- One of two facing pieces that join a cross brace to a drone's landing leg. They meet on the plane through both tubes' axes; the facing piece is its mirror image.
- Datum: where the axes cross. The brace, 16 mm outside, runs along +x and starts 18 mm from the datum.
- The leg, 25 mm outside, passes through the datum at 72.9° to the brace; its upper end leans toward +x and +y.
- Both tubes are already in place, and the leg's ends aren't free.
- M4 bolts cross the joint square to that plane, at x = 0 through the leg and x = 39 through the brace.
- On a hard landing the leg pulls about 60 N along the brace.
- It stands near the ground, in mud and spray.
- 1,200 a year.

With no free tube end, a closed tee can't be slid on, so the joint closes round the tubes from both sides. Each half is an open trough, which a plain two-part mould releases without slides. That keeps the tool cheap enough for 1,200 a year, and glass-filled nylon resists mud and knocks.

The walls are 2.8 mm. The trough covers 44 mm of leg and reaches 52 mm along the brace, so it holds 34 mm of the brace's end, with the bolt near the middle. The bolts carry the 60 N in shear; friction isn't relied on.

The parting face stands 0.3 mm back from the tubes' axes. Two halves therefore leave a 0.6 mm gap and nip the tubes before they touch each other. Round bosses give the bolt head or nut a flat seat on the curved outside, and taper outward for the mould.

The part in CadQuery (millimetres):

```python
"""Left tee half."""

import math
import cadquery as cq

LEFT = -1
M4_CLEAR = 4.5
RAIL_X = 128
BEAM_Y = 190
LEG_D = 25
KNEE_Z = 394
SKID_X = 251
SKID_Y = 331
SLEEVE_D = 38
SKID_Z = SLEEVE_D / 2
BRACE_D = 16
TEE_WALL, TEE_L, TEE_REACH, TEE_BOLT, TEE_GAP, TEE_BOSS = 2.8, 44, 52, 39, 0.3, 3.8
X = cq.Vector(1, 0, 0)

KNEE = cq.Vector(RAIL_X, -BEAM_Y, KNEE_Z)
FOOT = cq.Vector(SKID_X, -SKID_Y, SKID_Z)
LEG_WAY = (FOOT - KNEE).normalized()
TEE_ANGLE = math.degrees(LEG_WAY.getAngle(X))
TEE_SEATS = ((0, LEG_D / 2 + TEE_BOSS + 0.5), (TEE_BOLT, BRACE_D / 2 + TEE_BOSS))


def turned(profile):
    """A solid of revolution about x from (x, radius) points."""
    return cq.Workplane("XY").polyline(profile).close().revolve(360, (0, 0), (1, 0))


def tee_tubes(hand, grow):
    """Leg and brace as they lie in a tee, grown by a wall: x runs along the brace from the leg's axis."""
    tubes = []
    for d, start, end in ((LEG_D, -TEE_L / 2, TEE_L / 2), (BRACE_D, 0, TEE_REACH)):
        r = d / 2 + grow
        if grow > 1:
            profile = [(start, 0), (start, r - grow), (start + grow / 4, r),
                       (end - grow / 4, r), (end, r - grow), (end, 0)]
        else:
            low = start and start - 5
            profile = [(low, 0), (low, r), (end + 5, r), (end + 5, 0)]
        tubes.append(turned(profile))
    leg, brace = tubes
    return leg.rotate((0, 0, 0), (0, 0, 1), -hand * TEE_ANGLE).union(brace)


hand = LEFT

half = tee_tubes(hand, TEE_WALL)
for x, seat in TEE_SEATS:
    boss = (
        cq.Workplane("XZ", origin=(x, 0, 0))
        .polyline([(0, seat), (4.8, seat), (5.6, seat - 6), (0, seat - 6)])
        .close()
        .revolve(360, (0, 0), (0, 1))
    )
    half = half.union(boss)
half = half.cut(tee_tubes(hand, 0))

upper = cq.Workplane("XY", origin=(0, 0, TEE_GAP)).box(200, 200, 100, centered=(True, True, False))
half = half.intersect(upper)

bolts = (
    cq.Workplane("XY")
    .pushPoints([(x, 0) for x, _ in TEE_SEATS])
    .circle(M4_CLEAR / 2)
    .extrude(TEE_L)
)
result = half.cut(bolts)
```
